This part closes one side of a tail panel that carries a hinged control surface. Datum: y aft from the leading edge, x from the middle of the span.

- Section: symmetrical four-digit aerofoil, 228 mm chord, 13% thick, the same over the whole span.
- Span: 814 mm between two end fairings, whose spigots reach 14 mm inside.
- Support: ribs at x ±130 and ±390, foam behind the leading edge, and a web whose rear face is at y 166. All are bonded to the skin.
- Opposite skin: meets this one on the chord plane at the leading edge.
- Control surface: a 15.9 mm tube turning ±25° about y 176. Air shouldn't leak freely through the gap ahead of it.
- One part should serve port and starboard.
- Rain, sun and salt; 40 a year.

Because the section never changes, the skin curves in one direction only. It can be cut flat by laser and bent hot over a form, so there is no mould to draw it in and no thinning at the nose.

I use 1 mm PC-ABS. Ribs hold it every 260 mm, and it still follows the nose, whose inside radius is only about 4 mm.

It is 814 mm long and plain to both ends, so the spigots slide in and the same part fits either side of the aircraft. The front edge stops just short of the chord plane, which leaves a line for the bonded seam.

Aft it runs to y 171. That is 5 mm past the web and 5 mm short of the hinge axis, so it shrouds the front of the tube and narrows the gap while the surface stays free to turn.

The model, in CadQuery:

```python
"""Tail outer skin."""

from math import hypot, sqrt
import cadquery as cq

RIM = 0.08
TAIL_WALL = 1
FLAP_L = 800
FLAP_CHORD = 52
SHROUD_Y = -5
BRACKET_T = 6
BAY_L = FLAP_L + 2 * (1 + BRACKET_T)
TAIL_CHORD = 228
TAIL_FOIL = (0.13, 0)


def steps(a, b, count):
    return [a + (b - a) * k / count for k in range(count + 1)]


def foil_point(chord, shape, u, side):
    thick = 5 * shape[0] * (0.2969 * sqrt(u) - 0.126 * u - 0.3516 * u ** 2 + 0.2843 * u ** 3 - 0.1036 * u ** 4)
    camber = shape[1] * (u * (0.8 - u) / 0.16 if u < 0.4 else (1 - u) * (0.2 + u) / 0.36)
    return chord * u, chord * (camber + side * thick)


def foil(chord, shape, side, out=0, end=1):
    """One side of a four-digit aerofoil (the inside of its skin) from nose to end, moved out along its normal."""
    points = []
    for u in (end * s * s for s in steps(0, 1, 20)):
        x, y = foil_point(chord, shape, u, side)
        if u:
            x0, y0 = foil_point(chord, shape, max(u - 1e-5, 0), side)
            x1, y1 = foil_point(chord, shape, u + 1e-5, side)
            dx, dy = x1 - x0, y1 - y0
            length = hypot(dx, dy)
            points.append((x - dy / length * side * out, y + dx / length * side * out))
        else:
            points.append((x - out, y))
    return points


def foil_skin(length, chord, shape, side, wall):
    inner, outer = foil(chord, shape, side), foil(chord, shape, side, wall)
    for run, k in ((inner, 0), (inner, -1), (outer, 0)):
        run[k] = (run[k][0], side * RIM)
    tail_x, tail_y = inner[-1]
    knots = list(range(len(outer)))
    return (
        cq.Workplane("YZ", origin=(-length / 2, 0, 0))
        .spline(outer, parameters=knots)
        .lineTo(tail_x + 0.65 * wall, tail_y + 0.65 * side * wall)
        .lineTo(tail_x + 1.45 * wall, tail_y)
        .lineTo(tail_x, tail_y)
        .spline(inner[::-1], parameters=knots)
        .close()
        .extrude(length)
    )


TAIL_HINGE_Y = TAIL_CHORD - FLAP_CHORD
side = 1

flap_bay = (
    cq.Workplane("XY")
    .box(2 * BAY_L, 2 * TAIL_CHORD, 60, centered=(True, False, True))
    .translate((0, TAIL_HINGE_Y + SHROUD_Y, 0))
)

result = foil_skin(BAY_L, TAIL_CHORD, TAIL_FOIL, side, TAIL_WALL).cut(flap_bay)
```
